Legs raise a blender by 537 mm once it has arrived; with them on, it would be too tall to ship. This leg fits the left edge of each end plate, seen from outside. That makes 60 a year.

It lies against the plate's inner face. Measured from the plate's side edge and the underside of its foot, three M16 bolts sit 45 mm in, at heights of 45, 275 and 505 mm. The trough's curved side comes within 139 mm of the plate's edge at a height of 540 mm.

Under the leg goes a foot plate, 135 mm square and 10 mm thick. Its M20 anchor bolt stands 80 mm from the leg's two outer faces and needs room for a spanner. Braces are held to the leg's other flange by M12 bolts, 45 mm from the end plate's inner face and 250 and 700 mm above the foot plate.

The full machine weighs 3,107 kg. On an uneven floor two legs may carry it all, up to 17 kN on the one nearer the motor. The floor sees salt dust and washing.

A leg that can be pushed from any side should be stiff both ways, and it needs a flat face to bolt on. An angle gives both and leaves its inside open for the anchor bolt. I laser-cut it from 8 mm 304 and fold it once, with a 12 mm inside radius.

It is 1,067 mm long. Of this, 540 mm overlaps the end plate. The other 527 mm, with the 10 mm foot plate, makes the 537 mm. The bolts are spread over 460 mm, so they resist tilting with a long lever.

Both flanges are 135 mm wide at the foot, to match its plate, and taper upward. The bolted one is 95 mm wide at the top, well clear of the trough. The other ends in a slanted cut and has two 13.5 mm holes.

At the lowest bolt hole about 1,540 mm² remains, so 17 kN gives 11 MPa, bending aside. The holes, near the bend, are drilled after folding.

The part in build123d (millimetres):

```python
"""Right leg, as seen from the trough. Origin at the heel's lower end, 527 below the underside of the end plate's foot.
The heel runs up z; the bolted flange lies along x, the sniped one along y."""

from build123d import *

UP = (Align.CENTER, Align.CENTER, Align.MIN)
CUT = Mode.SUBTRACT
CLEAR = {3: 3.4, 4: 4.5, 5: 5.5, 6: 6.6, 8: 9, 10: 11, 12: 13.5, 16: 17.5, 20: 22, 24: 26}
LEG_L, LEG_T, LEG_BEND, LEG_TOP, LEG_FOOT, LEG_SNIPE = 1067, 8, 12, 95, 135, 80
LEG_HOLE_IN, LEG_HOLE_H = 45, (45, 275, 505)  # from the end plate's edge, and above its foot
LEG_LAP = 540
LEG_HOLES = [LEG_L - LEG_LAP + h for h in LEG_HOLE_H]
BRACE_HOLES = (250, 700)


def on(at, z, x=None):
    """A place whose z axis points along z."""
    return Plane(at, x_dir=x, z_dir=z).location


X = Vector(1, 0, 0)
Y = Vector(0, 1, 0)

heel = LEG_BEND + LEG_T + 2
with BuildPart() as p:
    with BuildSketch() as s:
        Polygon((0, 0), (LEG_FOOT, 0), (LEG_FOOT, LEG_T), (LEG_T, LEG_T), (LEG_T, LEG_FOOT), (0, LEG_FOOT), align=None)
        fillet(s.vertices().sort_by_distance((LEG_T, LEG_T))[0], LEG_BEND)
        fillet(s.vertices().sort_by_distance((0, 0))[0], LEG_BEND + LEG_T)
    extrude(amount=LEG_L)
    with BuildSketch(Plane.XZ):
        Polygon((LEG_FOOT, 0), (LEG_FOOT, LEG_L), (LEG_TOP, LEG_L), align=None)
    extrude(amount=-LEG_T, mode=CUT)
    with BuildSketch(Plane.YZ):
        Polygon((LEG_FOOT, 0), (LEG_FOOT, LEG_L), (heel, LEG_L), (LEG_TOP, LEG_L - LEG_SNIPE), align=None)
    extrude(amount=LEG_T, mode=CUT)
    with Locations(*[on((LEG_HOLE_IN, 0, h), Y) for h in LEG_HOLES]):
        Cylinder(CLEAR[16] / 2, LEG_T, align=UP, mode=CUT)
    with Locations(*[on((0, LEG_HOLE_IN, h), X) for h in BRACE_HOLES]):
        Cylinder(CLEAR[12] / 2, LEG_T, align=UP, mode=CUT)

result = p.part
```
